Here is the plug end of a hot-swap fan module. x = 0 is the fan's inlet face; the host is toward -x; y and z start at the fan's axis.

- Fan: 40 square, with 5.2 seats 1.7 deep at (y, z) = (16, ±16). 3 mm screws pass there, heads 5.4 x 2, seated at x = -2.
- Header: its seat is at x = -23; the shroud takes 24 x 6 centred on y = 15.2. Eight 0.64 pins, 7.5 long, 2.54 pitch, at y = 14.35. Key slots on the +y side at z = 0, -5.08, -10.16, each 1 wide and 1.5 deep. Pins may arrive 0.7 off line.
- Eight contacts, 1.4 wide and 2.75 high, slide in from x = 0 and lock by a 0.6 wide lance on their +y face, ending at x = -18.6. 0.8 leads follow; they come out of the fan's face at y = 17 to 18.6, z = -8.8 to -11.7.

Push 40 N. Keep the 37 mm inlet as free as possible. 55 °C, V-0, 200,000 a year.

Thin walls between the contacts have to fill and stay straight when warm, so this is PBT-GF30 V0, injection moulded with a core blade for each way.

The walls between the ways are 0.8 to 1.0 mm thick. A groove in each floor, 0.8 mm wide and 0.35 mm deep, holds the pin under the contact. Funnels 2.3 mm square in the nose catch a pin that is (2.3 - 0.64) / 2 = 0.83 mm off. A lead-in all round the nose gathers (24 - 22.54) / 2 = 0.73 mm. Three pointed ribs fit the key slots. Their points gather only 0.34 mm in z, so if they started flush with the nose, a plug that arrives 0.7 mm off line could butt on the shroud. They therefore start 2 mm behind the nose, at x = -21, where the shroud leaves the tongue only 0.22 mm of play to each side. They stand 1 mm high, which leaves 1.5 - 1 = 0.5 mm toward +y; at 1.3 mm high they would leave 0.2 mm, less than the play. Windows over the ways lock the lances.

A bar 6 mm thick carries the tongue. Its ears are counterbored to a 2 mm floor for the screw heads, and hollow dowels on the back enter the fan's seats. Gussets and stays brace ears and tongue against the push.

The bar stops at y = 12.2 to spare the inlet, and a pocket, open toward the fan, shields the leads from the incoming air.

CAD program (CadQuery, mm):

```python
"""Connector holder. Plug body: a bar with two screw ears, and a keyed tongue with a way for each contact; x = 0 lies on the fan."""

from math import radians, tan
import cadquery as cq

DRAFT = 0.6
FAN = 40
FAN_R = 3.5
HOLES = 32
PAD_W = 11
DOWEL_D, DOWEL_BORE, DOWEL_L = 5, 3.2, 1.5
WALL = 1.5
HOLDER_L, HOLDER_Y, GUSSET_H, EAR_FLOOR, HEAD_BORE = 6, 12.2, 5.5, 2, 5.8
TONGUE_L, TONGUE_W, TONGUE_TOP, SHOULDER_L, SHOULDER_W, LEAD_IN = 23, 24, 18.2, 10, 26, 0.5
WAYS, PITCH = 8, 2.54
WAY_W, WAY_L, WAY_FLOOR, WAY_ROOF, WAY_WALL = 1.53, 10, 13.95, 17.05, 1
NOSE_T, FUNNEL, PIN_HOLE, GROOVE_H = 1.2, 2.3, 0.8, 0.35
WAY_END = NOSE_T - TONGUE_L
KEY_RIBS, KEY_T, KEY_H, KEY_L, KEY_X = (0, -2 * PITCH, -4 * PITCH), 0.8, 1, 5, 2 - TONGUE_L
STAY_Z, STAY_L, STAY_H = 8.5, 11.5, 2
LOCK_L, LOCK_W = 3.4, 1
CORNERS = [(y * HOLES / 2, z * HOLES / 2) for y in (1, -1) for z in (1, -1)]
PLUG_CORNERS = CORNERS[:2]
WAY_Z = [(i - (WAYS - 1) / 2) * PITCH for i in range(WAYS)]
SLOPE = tan(radians(DRAFT))


def dowel():
    """Stands on z = 0"""
    return (
        cq.Workplane("XY")
        .circle(DOWEL_D / 2)
        .extrude(DOWEL_L)
        .faces(">Z")
        .chamfer(0.3)
        .faces(">Z")
        .workplane()
        .hole(DOWEL_BORE)
    )


def block(x, y, height, width, length, slope=SLOPE):
    """Runs along x from a rectangle centred on (x, y, 0); its sides close in by the slope"""
    closing = 2 * abs(length) * slope
    return (
        cq.Workplane("YZ", origin=(x, y, 0))
        .rect(height, width)
        .workplane(offset=length)
        .rect(height - closing, width - closing)
        .loft(ruled=True)
    )


middle, thick = (HOLDER_Y + TONGUE_TOP) / 2, TONGUE_TOP - HOLDER_Y

base, end = [
    cq.Sketch()
    .rect(FAN / 2 - HOLDER_Y - 2 * inset, FAN - 2 * inset)
    .vertices(">X")
    .fillet(FAN_R - inset)
    for inset in (0, HOLDER_L * SLOPE)
]
holder = (
    cq.Workplane("YZ", origin=(0, (HOLDER_Y + FAN / 2) / 2, 0))
    .placeSketch(base, end.moved(cq.Location(cq.Vector(0, 0, -HOLDER_L))))
    .loft(ruled=True)
)
nose = TONGUE_L - 2 * LEAD_IN
for width, length in ((SHOULDER_W, SHOULDER_L), (TONGUE_W, nose)):
    holder = holder.union(block(0, middle, thick, width, -length))
closing = 2 * nose * SLOPE
holder = holder.union(
    block(-nose, middle, thick - closing, TONGUE_W - closing, -2 * LEAD_IN, 1 / 2)
)  # lead-in all round the nose

# key ribs with pointed ends, set back so that the lead-in finds the shroud first
half = [(0, KEY_T / 5), (2, KEY_T / 2), (KEY_L, KEY_T / 2)]
for z in KEY_RIBS:
    holder = holder.union(
        cq.Workplane("XZ", origin=(KEY_X, TONGUE_TOP, z))
        .polyline([(x, -w) for x, w in half] + half[::-1])
        .close()
        .extrude(KEY_H, both=True)
    )

for side in (1, -1):
    # gussets under the ears
    holder = holder.union(
        cq.Workplane("XY", origin=(0, 0, side * (FAN / 2 - WALL / 2 - 0.1)))
        .polyline([(0, HOLDER_Y + 1), (0.5 - HOLDER_L, HOLDER_Y + 1), (0.5 - HOLDER_L, HOLDER_Y), (0, HOLDER_Y - GUSSET_H)])
        .close()
        .extrude(WALL / 2, both=True)
    )
    # stays under the tongue
    holder = holder.union(
        cq.Workplane("XY", origin=(0, 0, side * STAY_Z))
        .polyline([(0, HOLDER_Y + 0.5), (-STAY_L, HOLDER_Y + 0.5), (STAY_H - STAY_L, HOLDER_Y - STAY_H + 0.2), (0, HOLDER_Y - STAY_H)])
        .close()
        .extrude(WAY_WALL / 2, both=True)
    )

# bevel on the middle 11 mm of the bar's outer edge, at the fan's face
holder = holder.cut(
    cq.Workplane("XY")
    .polyline([(0, FAN / 2), (-WALL, FAN / 2), (0, FAN / 2 - 0.5)])
    .close()
    .extrude(PAD_W / 2, both=True)
)

# pocket that keeps leads and crimps out of the air stream
floor = HOLDER_Y + WAY_WALL
for top, width, length in ((FAN / 2 - WAY_WALL, TONGUE_W, HOLDER_L - WAY_WALL), (WAY_ROOF + 0.25, TONGUE_W - 2 * WAY_WALL, -WAY_END - WAY_L)):
    holder = holder.cut(block(0, (floor + top) / 2, top - floor, width, -length))

# ways, each with a groove for its pin
for bottom, width in ((WAY_FLOOR + GROOVE_H, WAY_W), (WAY_FLOOR, PIN_HOLE)):
    way = block(WAY_END, (bottom + WAY_ROOF) / 2, WAY_ROOF - bottom, width, WAY_L, -SLOPE)
    for z in WAY_Z:
        holder = holder.cut(way.translate((0, 0, z)))

# funnels that lay the pins in the grooves
funnel = block(-TONGUE_L, WAY_FLOOR + PIN_HOLE / 2, FUNNEL, FUNNEL, NOSE_T, (FUNNEL - PIN_HOLE) / 2 / NOSE_T)
for z in WAY_Z:
    holder = holder.cut(funnel.translate((0, 0, z)))

# windows for the lances
window = cq.Workplane("XY").box(LOCK_L, thick / 2, LOCK_W, centered=(False, False, True))
for z in WAY_Z:
    holder = holder.cut(window.translate((WAY_END, middle, z)))

# screw holes, with room for the heads
holder = holder.cut(
    cq.Workplane("YZ").pushPoints(PLUG_CORNERS).circle(DOWEL_BORE / 2).extrude(-HOLDER_L)
).cut(
    cq.Workplane("YZ", origin=(-EAR_FLOOR, 0, 0))
    .pushPoints(PLUG_CORNERS)
    .circle(HEAD_BORE / 2)
    .extrude(EAR_FLOOR - HOLDER_L)
)
for y, z in PLUG_CORNERS:
    holder = holder.union(dowel().rotate((0, 0, 0), (0, 1, 0), 90).translate((0, y, z)))

result = holder
```
